This terminal receives the incoming neutral cable of a 200 A load center and passes the current to a copper tie beneath it. Datum: centre of its seat on the tie; the cable runs along y; millimetres.

- Cable: 4 AWG to 300 kcmil, 5.9 to 16 across, copper or aluminium.
- An M16 x 1.5 screw from the front clamps it with 28 N m.
- Tie: 24 wide along y. Two M5 screws come up through it at y ±6 and reach 5.8 above the seat.
- Two plastic walls, 20 wide along x, 4.5 high and 29.3 apart along y, are to take the torque.
- A neutral bar, 9 wide, stands beside it with its near face at x −12.5.
- Dry indoor air of 40 °C.
- Volume: 20,000 a year.

28 N m on an M16 thread presses with about 28,000 / (0.2 × 16) = 8.8 kN, and the lug has to close that force within itself. A ring does this, so the lug is sawn from a hollow aluminium extrusion, then tapped from above and below and tinned.

The opening is 17.5 mm wide, enough for 300 kcmil. Its arched top carries the load into the sides, and its flat floor lets the screw spread a small cable. The side walls are 3.25 mm thick over 29 mm of length: 8,750 N / 188 mm² = 46 MPa.

The roof is 9.5 mm thick at its thinnest, which gives the screw six turns. The floor is 6 mm thick, so the M5 screws have a full thread and their tips stay just below the cable.

With square ends and a length of 29 mm, the lug fits between the two walls with 0.3 mm of play. They take the torque, and the small screws below need not.

The model, in OpenSCAD:

```openscad
// Neutral lug. Its window is arched over a flat floor, which the screw reaches.

$fn = 96;

SIDES = [-1, 1];
N_LUG_L = 29;
N_LUG_H = 33;
N_LUG_FLOOR = 6;
N_LUG_BORE = 17.5;
N_SCREW_Y = 1.5;
N_LUG_FLOOR_R = 2;
N_LUG_FIX = 6;
N_LUG_TAP = 5;
LUG_SCREW_D = 16;
LUG_W = 24;
LUG_R = 1;
eps = 0.01;

bore = N_LUG_FLOOR + N_LUG_BORE / 2;

module body() {
    translate([0, N_LUG_H / 2])
        offset(r = LUG_R)
            square([LUG_W - 2 * LUG_R, N_LUG_H - 2 * LUG_R], center = true);
}

module window() {
    hull() {
        translate([0, bore])
            circle(d = N_LUG_BORE);
        for (s = SIDES)
            translate([s * (N_LUG_BORE / 2 - N_LUG_FLOOR_R), N_LUG_FLOOR + N_LUG_FLOOR_R])
                circle(r = N_LUG_FLOOR_R);
    }
}

difference() {
    rotate([90, 0, 0])
        linear_extrude(height = N_LUG_L, center = true)
            difference() {
                body();
                window();
            }

    // screw, from the window up through the top
    translate([0, N_SCREW_Y, bore])
        cylinder(d = LUG_SCREW_D, h = N_LUG_H - bore + eps);

    // tapped fixing holes through the floor
    for (s = SIDES)
        translate([0, s * N_LUG_FIX, -eps])
            cylinder(d = N_LUG_TAP, h = bore + eps);
}
```
